This part closes the top of a pallet robot's welded body and carries its flat deck, which brings 13.25 kN; positions are (x along, y across) from the robot's middle, in mm. It meets M8 deck screws at (±481, ±328), (±481, ±363) and (±161, 0), 24 mm lifting bosses at (±481, ±188), wall tabs of 40 x 6 at (±160 and ±420, ±218), and M4 screws from above at (±596, ±244), (±404, ±376), (±492, ±376), (0 and ±300, ±374) and (±594, ±150). It is welded onto 6 mm uprights: the side walls at y ±218, cross walls at x -275, 341 and ±553, and ribs outside the side walls at x 0, ±105, ±295 and ±465. Scanners at (590, 371) and (-590, -371) rise 4 mm into its level, and their brackets, lowered in from above, reach x 503 and y 284; drivers pass at (±564, ±243), (±412, ±342) and (±446, ±342); two motor drives, 130 x 42, go down through the middle, and screws beside the side walls at x -245, -195, 186 and 266 are reached from above; the deck's gaskets seal on it in 8 mm bands with their outer edges at x -288 and -549, 354 and 549, and y ±166; bays at x -278 to -550 and 344 to 550 and sockets at x ±68, y ±130 to ±200 need access; the outline stays within 1,222 x 782, and 500 are needed a year.

The deck must lie flat on this piece and screw into it, so I use one 8 mm plate of S355. That gives six turns of M8 thread without nuts, and the M4 holes are countersunk so that no head lifts the deck.

The plate is laser cut, tapped and welded into the frame. Slots with 0.2 mm of play take the wall tabs and locate it.

It measures 1,216 x 776 mm, 3 mm inside the limit all round. The corners are notched to x 502 and y 280, which lets the scanners' brackets pass with at least 1 mm to spare. All four are notched alike, so left and right match.

Windows of 239 x 310 and 173 x 310 mm open the two bays for wiring and end 3 mm inside the gaskets, and smaller ones reach the sockets. The middle window of 250 x 190 mm takes the motor drives; with its neighbours at x -185 to -261 and 185 to 327 it also reaches the screws beside the side walls. The outer windows at x ±320 to ±457 let the driver through at (±412, ±342) and (±446, ±342), so none of these may be closed. They and the remaining windows save weight where no screw, boss or rib needs steel. Solid strips remain along the walls, over the ribs and under the deck screws. Holes of 12 mm let the driver through at (±564, ±243).

The part in CadQuery (millimetres):

```python
"""Top frame."""

import cadquery as cq

LENGTH = 1350
WIDTH = 910
RIM_W = 23
BODY_X, BODY_Y = LENGTH / 2 - RIM_W, WIDTH / 2 - RIM_W  # load face and corner covers
STEP = 23
FACE_X, FACE_Y = BODY_X - STEP, BODY_Y - STEP
DECK_SCREW_X, DECK_SCREW_YS, DECK_SCREW_MID = 481, (328, 363), 161
EYE_Y = 188
LID_Y = 183
WELL_L, WELL_W, WELL_R = 136, 106, 10  # opening under a lid
RIM_FLANGE = 18
STOP_X = 448
SPACERS = [(596, 244), (STOP_X - 44, 376), (STOP_X + 44, 376)]  # carry an upper corner
SCANNER_X = 590
SCANNER_Y = 371
PLATE = 6
TOP_T = 8
TUB_X = 556
TUB_Y = 215
TUB_OUT = TUB_Y + PLATE
END_FRAME_X = TUB_X - PLATE
TAB, TAB_PLAY = 40, 0.2
WALL_TAB_XS = (-420, -160, 160, 420)
BULKHEAD_XS, OUTRIGGER_X, RIB_XS = (-275, 341), 465, (105, 295)
COVER_SCREWS = [(564, 243), (412, 342), (446, 342)]  # hold a lower corner
LIFT_BOSS_D, BAY_WINDOW_Y = 24, 155
FASCIA_SCREW_IN = 35
SIDE_FASCIA_SCREWS, END_FASCIA_SCREWS = (-300, 0, 300), (-150, 150)
CLEAR = {3: 3.4, 4: 4.5, 5: 5.5, 8: 9, 10: 11}
SIDES = (-1, 1)
QUADRANTS = [(-1, -1), (-1, 1), (1, -1), (1, 1)]  # front left, front right, rear left, rear right


def four(x, y):
    return [(e * x, s * y) for e, s in QUADRANTS]


def window(x0, x1, y0, y1, radius):
    """A block with rounded corners that cuts an opening in the plate."""
    return (
        cq.Workplane("XY", origin=((x0 + x1) / 2, (y0 + y1) / 2, 0))
        .rect(abs(x1 - x0), abs(y1 - y0))
        .extrude(TOP_T)
        .edges("|Z")
        .fillet(radius)
    )


def deck_screw_points():
    return [p for y in DECK_SCREW_YS for p in four(DECK_SCREW_X, y)] + [(e * DECK_SCREW_MID, 0) for e in SIDES]


def bay_window(e):
    """The opening in the top frame through which an end bay is wired."""
    near, far = BULKHEAD_XS[e > 0] + e * 24, e * (END_FRAME_X - 12)
    return window(near, far, -BAY_WINDOW_Y, BAY_WINDOW_Y, 20)


SPACER_POINTS = [p for x, y in SPACERS for p in four(x, y)]
FASCIA_POINTS = ([(x, s * (FACE_Y - FASCIA_SCREW_IN)) for s in SIDES for x in SIDE_FASCIA_SCREWS]
                 + [(e * (FACE_X - FASCIA_SCREW_IN), y) for e in SIDES for y in END_FASCIA_SCREWS])


def make_top_frame():
    x, y = FACE_X - RIM_FLANGE - 3, FACE_Y - RIM_FLANGE - 3
    notch_x, notch_y = SCANNER_X - 88, SCANNER_Y - 91  # room for the scanners
    top = (
        cq.Workplane("XY")
        .box(2 * x, 2 * notch_y, TOP_T, centered=(True, True, False))
        .union(cq.Workplane("XY").box(2 * notch_x, 2 * y, TOP_T, centered=(True, True, False)))
    )
    top = top.edges("|Z").edges("not (<X or >X or <Y or >Y)").fillet(10)
    top = top.edges("|Z").edges("<X or >X").fillet(8)
    top = top.edges("|Z").edges("<Y or >Y").fillet(4)

    top = top.cut(window(-125, 125, -95, 95, 20))
    for s, wall in zip(SIDES, BULKHEAD_XS):
        top = top.cut(bay_window(s)).cut(window(s * 185, wall - s * 14, -175, 175, 20))
        top = top.cut(window(-WELL_L / 2, WELL_L / 2, s * (LID_Y - WELL_W / 2), s * (TUB_Y - 15), WELL_R))
    for e, s in QUADRANTS:
        for near, far in ((RIB_XS[0] + 25, RIB_XS[1] - 25), (RIB_XS[1] + 25, OUTRIGGER_X - 8)):
            top = top.cut(window(e * near, e * far, s * (TUB_OUT + 30), s * (y - 32), 10))

    wall_slots = [(tab_x, s * (TUB_Y + PLATE / 2)) for tab_x in WALL_TAB_XS for s in SIDES]
    top = (
        top.faces(">Z").workplane(origin=(0, 0, 0))
        .pushPoints(wall_slots)
        .rect(TAB + 2 * TAB_PLAY, PLATE + 2 * TAB_PLAY)
        .cutThruAll()
    )
    top = (
        top.faces(">Z").workplane(origin=(0, 0, 0))
        .pushPoints(four(DECK_SCREW_X, EYE_Y))
        .hole(LIFT_BOSS_D + 2 * TAB_PLAY)
    )
    top = (
        top.faces(">Z").workplane(origin=(0, 0, 0))
        .pushPoints(four(*COVER_SCREWS[0]))
        .hole(12)  # for the driver
    )
    top = top.faces(">Z").workplane(origin=(0, 0, 0)).pushPoints(deck_screw_points()).hole(8)
    # Holes for ISO 10642 screws
    return (
        top.faces(">Z").workplane(origin=(0, 0, 0))
        .pushPoints(SPACER_POINTS + FASCIA_POINTS)
        .cskHole(CLEAR[4], 2 * 1.15 * 4, 90)
    )


result = make_top_frame()
```
